The side walls of our outdoor cabinet are 2 mm sheets of 5052 aluminium with a large window opening. The sheet is limp round the opening, and people lean on it. I need a surround for the outside that stiffens this edge and marks the window.

Take the opening's centre as datum. It is 900 mm wide and 357 mm high, with each corner cut off by 92.7 mm along and 46.4 mm up. The surround must not narrow the view.

Four screw heads of 8 mm diameter stand on the same face at x = ±330, y = ±206.5, which leaves 24 mm between them and the opening's edge. No further holes may be made in the wall. Rain and sun reach the part. Each cabinet has two, so 100 are needed a year.

With no holes allowed, the surround is glued on. I choose 5052, the wall's own alloy, so that both grow alike in the sun and the long glue line isn't sheared by heat.

It is one closed ring, cut by laser from 3 mm sheet. Together with the wall this makes 5 mm of metal at the edge. A ring of separate strips would waste less sheet, but its joints would be the soft places.

The inner outline equals the opening, so no view is lost. The band is 20 mm wide all round, which makes the ring 940 x 397 mm and leaves 4 mm to the screw heads. Powder coat protects it and gives it a shade of its own.

CAD program (CadQuery, mm):

```python
"""Window bezel. The glued face is at z = 0 and y runs up the wall; the opening's centre is at x = 0, y = 348.5."""

import cadquery as cq

DECK_T = 3
OPENING, OPENING_TOP, OPENING_BOTTOM, OPENING_CORNER, BEZEL = 470, 547, 150, (108, 54), 20


def octagon(inset=0):
    """The ring's outer outline, or one that lies inset by so many mm within it."""
    dx, dz = OPENING_CORNER
    half = [(OPENING - dx, OPENING_BOTTOM), (OPENING, OPENING_BOTTOM + dz), (OPENING, OPENING_TOP - dz), (OPENING - dx, OPENING_TOP)]
    shape = cq.Workplane("XY").polyline(half + [(-x, z) for x, z in half[::-1]]).close()
    if inset:
        shape = shape.offset2D(-inset, "intersection")
    return shape


bezel = octagon().extrude(DECK_T).cut(octagon(BEZEL).extrude(DECK_T))

result = bezel
```
